Shaft for a servo motor: 2.6 N·m peak, 6,000 r/min, 100 N radial 10.3 mm in front of the mounting face, 40 N axial either way. All stations run rearward from that face.

- Customer's hub: plain 9.525 mm, out to −20.6 mm.
- Seal lip: 14 mm, −2 to 3 mm.
- Front bearing, 15 mm bore: 6 to 13 mm, held both ways on the shaft; its shoulder must be flat out to 17 mm. There is 3 mm free in front of it.
- Rotor packs, 13 mm bore: 27 to 67 mm, with a 3 mm ring at each end. Their keys are 2.96 mm wide, with tips 5.5 mm from the axis.
- Rear bearing, 8 mm bore: 93 to 100 mm, shoulder flat out to 10 mm.
- Resolver rotor, 6 mm bore: 104 to 126 mm. A flat in its last 5 mm, 2.5 mm from the axis, must line up with the keys.

Packs and resolver are bonded on from the rear. 10,000 a year.

The stations set the steps: diameters fall from a 17.5 mm collar towards both ends, so every part slides on from its own side. At the root of the hub's seat, bending gives 100 × 7.9 / 84.8 = 9 MPa and peak torque 2,600 / 170 = 15 MPa. Plain C45 is ample, and it can be induction hardened where the seal runs.

The collar backs the front bearing. With its edge broken by 0.2 mm it is still flat to 17.1 mm. A circlip groove, 14.3 mm across and 1.1 mm wide, holds the bearing's other side. Behind the packs a 10.5 mm waist makes the rear bearing's shoulder.

The keyway is 3 mm wide, with its floor 5.4 mm from the axis. It runs out over the waist, so the packs' keys enter from the rear. The flat on the tail is milled in the same set-up, and that keeps resolver and magnets aligned. Centre holes at both ends serve the final grinding. The bearing seats are 0.005 mm over size for a light press.

The part in FreeCAD (millimetres):

```python
"""Shaft."""

import math
import FreeCAD as App
import Part
from FreeCAD import Vector

FLANGE_T = 5
SEAL_D = 14
FRONT_BEARING = (15, 28, 7)  # 6902
FRONT_BEARING_Z = 6
HOUSING_L = 86
BELL_L = 18
REAR_BEARING = (8, 22, 7)  # 608
REAR_BEARING_IN = 2  # behind the bell's joint face
SHAFT_D, SHAFT_OUT = 9.525, 20.6  # NEMA 23: 3/8 by 0.81 inch
SHOULDER_OUT, SHAFT_FILLET = 2.4, 0.5
CENTRE_MOUTH, CENTRE_D, CENTRE_DEPTH = 4.5, 2, 5
TAIL_MOUTH, TAIL_CENTRE_D, TAIL_CENTRE_DEPTH = 3.35, 1.6, 4
JOURNAL_Z = 3.6  # where the front journal begins
JOURNAL_FIT = 0.005  # k5
CLIP_T, CLIP_GROOVE, CLIP_SLOT = 1, 14.3, 1.1  # DIN 471, 15 x 1
COLLAR_D, WAIST_D, SHOULDER_BREAK = 17.5, 10.5, 0.2  # flat out to the 17 and 10 that the bearings ask
SHAFT_CHAMFER = 0.4
KEYWAY_W, KEYWAY_FLOOR = 3, 5.4  # for the keys of both rotor packs; the floor from the axis
TAIL_FLAT, TAIL_FLAT_L = 2.5, 7  # in line with the keyway, so that it clocks the resolver to the magnets
STACK_IN = 22  # from the housing's front face
CORE_LAM_T, PACK_COUNT = 0.5, 40  # two bonded packs
PACK_L = CORE_LAM_T * PACK_COUNT
CORE_BORE = 13
BALANCE_T = 3
RESOLVER_L = 22
RESOLVER_BORE = 6
RESOLVER_STEP = 2.5  # length of the pilot on the resolver's stator, and of the stator's own collar
BOND = 0.03  # play for the retaining compound
HOUSING_Z = FLANGE_T
STACK_Z = HOUSING_Z + STACK_IN
BELL_Z = HOUSING_Z + HOUSING_L
REAR_BEARING_Z = BELL_Z + REAR_BEARING_IN
COLLAR_SEAT = BELL_L - RESOLVER_STEP  # in the rear bell
RESOLVER_Z = BELL_Z + COLLAR_SEAT - RESOLVER_STEP
SHAFT_END = RESOLVER_Z + RESOLVER_L + 1


def tan(degrees):
    return math.tan(math.radians(degrees))


def turned(points):
    """Revolves an outline of (radius, z) about Z."""
    corners = [Vector(r, 0, z) for r, z in points]
    outline = Part.Face(Part.makePolygon(corners + corners[:1]))
    return outline.revolve(Vector(0, 0, 0), Vector(0, 0, 1), 360)


CORE_END = STACK_Z + 2 * PACK_L + BALANCE_T + 1  # of the packs' seat


def shaft_steps():
    """Diameter, start and end of each step of the shaft, from the front."""
    core_z = STACK_Z - BALANCE_T
    ends = [(SHAFT_D, -SHOULDER_OUT), (SEAL_D, JOURNAL_Z), (FRONT_BEARING[0] + JOURNAL_FIT, FRONT_BEARING_Z + FRONT_BEARING[2]), (COLLAR_D, core_z),
            (CORE_BORE - BOND, CORE_END), (WAIST_D, REAR_BEARING_Z), (REAR_BEARING[0] + JOURNAL_FIT, RESOLVER_Z), (RESOLVER_BORE - BOND, SHAFT_END)]
    return [(d, start, end) for (d, end), start in zip(ends, [-SHAFT_OUT] + [end for _, end in ends])]


def shaft_outline(steps):
    """Radius and z along the shaft, with a chamfer where a step leads in."""
    points = []
    for k, (d, start, end) in enumerate(steps):
        c = SHOULDER_BREAK if d in (COLLAR_D, WAIST_D) else SHAFT_CHAMFER
        rises, falls = k == 0 or steps[k - 1][0] < d, k == len(steps) - 1 or steps[k + 1][0] < d
        points += [(d / 2 - c, start), (d / 2, start + c)] if rises else [(d / 2, start)]
        points += [(d / 2, end - c), (d / 2 - c, end)] if falls else [(d / 2, end)]
    return points


def centre_hole(mouth, d, depth, face, way):
    cone = (mouth - d) / 2 / tan(30)
    return [(r, face + way * z) for r, z in ((0, 0), (mouth / 2, 0), (d / 2, cone), (d / 2, depth), (0, depth + d / 2 / tan(59)))]


shaft = turned([(0, -SHAFT_OUT), *shaft_outline(shaft_steps()), (0, SHAFT_END)])
shoulder = [e for e in shaft.Edges
            if abs(e.Length - math.pi * SHAFT_D) < 1e-3
            and e.CenterOfMass.distanceToPoint(Vector(0, 0, -SHOULDER_OUT)) < 1e-3]
shaft = shaft.makeFillet(SHAFT_FILLET, shoulder)

groove_r = CLIP_GROOVE / 2
clip_groove = turned([(groove_r, FRONT_BEARING_Z - CLIP_SLOT), (groove_r + CLIP_T, FRONT_BEARING_Z - CLIP_SLOT),
                      (groove_r + CLIP_T, FRONT_BEARING_Z), (groove_r, FRONT_BEARING_Z)])
front_centre = turned(centre_hole(CENTRE_MOUTH, CENTRE_D, CENTRE_DEPTH, -SHAFT_OUT, 1))
tail_centre = turned(centre_hole(TAIL_MOUTH, TAIL_CENTRE_D, TAIL_CENTRE_DEPTH, SHAFT_END, -1))

# open to the rear
w = KEYWAY_W / 2
left, right = Vector(KEYWAY_FLOOR, -w, STACK_Z), Vector(KEYWAY_FLOOR, w, STACK_Z)
round_end = Part.Arc(left, Vector(KEYWAY_FLOOR, 0, STACK_Z - w), right).toShape()
sides = Part.makePolygon([right, Vector(KEYWAY_FLOOR, w, CORE_END + w), Vector(KEYWAY_FLOOR, -w, CORE_END + w), left])
keyway = Part.Face(Part.Wire([round_end] + sides.Edges)).extrude(Vector(KEYWAY_W, 0, 0))

tail_flat = Part.makeBox(RESOLVER_BORE, RESOLVER_BORE, 2 * TAIL_FLAT_L,
                         Vector(TAIL_FLAT, -RESOLVER_BORE / 2, SHAFT_END - TAIL_FLAT_L))

for tool in (clip_groove, front_centre, tail_centre, keyway, tail_flat):
    shaft = shaft.cut(tool)

result = shaft.removeSplitter()
Part.show(result)
```
